Eight battery blocks stand in a cart's tray in two rows of four. A bar along each row holds them down. Measure from the middle of a row, at the top of the blocks.
- Each row is about 760 mm long and weighs 130 kg; allow for a 1 g jolt upward.
- A 5 mm rubber pad lies between blocks and bar.
- M10 tie rods rise from the tray at 397 mm each way.
- Valve caps leave a strip 60 mm wide free along the row; live poles stand outside them.
- One bar also carries the main fuse, 36 mm wide, held by M5 screws at 245 and 355 mm. The other carries a cable clip with one M5 screw at 355 mm. Both bars must be the same piece.
- 120 a year.

Held only at its ends, the bar is a beam 794 mm long under 1.3 kN, so it sees 1.3 x 0.794 / 8 = 0.13 kN m. Rectangular tube of 40 x 25 x 3 mm in S235 takes that at about 55 MPa. A flat bar of the same weight would be far more limp.

Laid flat, 40 mm wide, it leaves 10 mm to the valve caps on each side and gives the fuse a flat seat 28 mm wide. The length of 830 mm carries it past the tie rods, which pass through 11 mm holes in both walls.

Two M5 threads are tapped in the top wall only. They suit the fuse, and the outer one also takes the clip, so one sawn and drilled piece serves both rows. It is painted against battery fumes.

CAD program (CadQuery, mm):

```python
"""Clamp bar. One of the two carries the main fuse, the other a cable clip.

It lies along z with its top toward +y. The origin is the middle of the tube, 17.5 mm above the top of the blocks; the M5 threads lie toward -z.
"""

import cadquery as cq

bar_w = 40
bar_h = 25
bar_wall = 3
bar_l = 830
rod_y = 397
fuse_y = 300
stud_block_pitch = 110
clear = {3: 3.2, 4: 4.5, 5: 5.5, 6: 6.6, 8: 9, 10: 11, 12: 13.5, 16: 17.5}


def rounded_bar(width, height, radius):
    return cq.Workplane("XY").rect(width, height).extrude(bar_l / 2, both=True).edges("|Z").fillet(radius)


def tube(width, height, wall, radius):
    return rounded_bar(width, height, radius).cut(
        rounded_bar(width - 2 * wall, height - 2 * wall, radius - wall)
    )


fuse_taps = [fuse_y + k * stud_block_pitch / 2 for k in (-1, 1)]

rod_holes = (
    cq.Workplane("XZ")
    .pushPoints([(0, -rod_y), (0, rod_y)])
    .circle(clear[10] / 2)
    .extrude(bar_h, both=True)
)
tap_holes = (
    cq.Workplane("XZ", origin=(0, bar_h / 2, 0))
    .pushPoints([(0, -y) for y in fuse_taps])
    .circle(5 / 2)
    .extrude(2 * bar_wall)
)

bar = tube(bar_w, bar_h, bar_wall, 2 * bar_wall).cut(rod_holes).cut(tap_holes)

result = bar
```
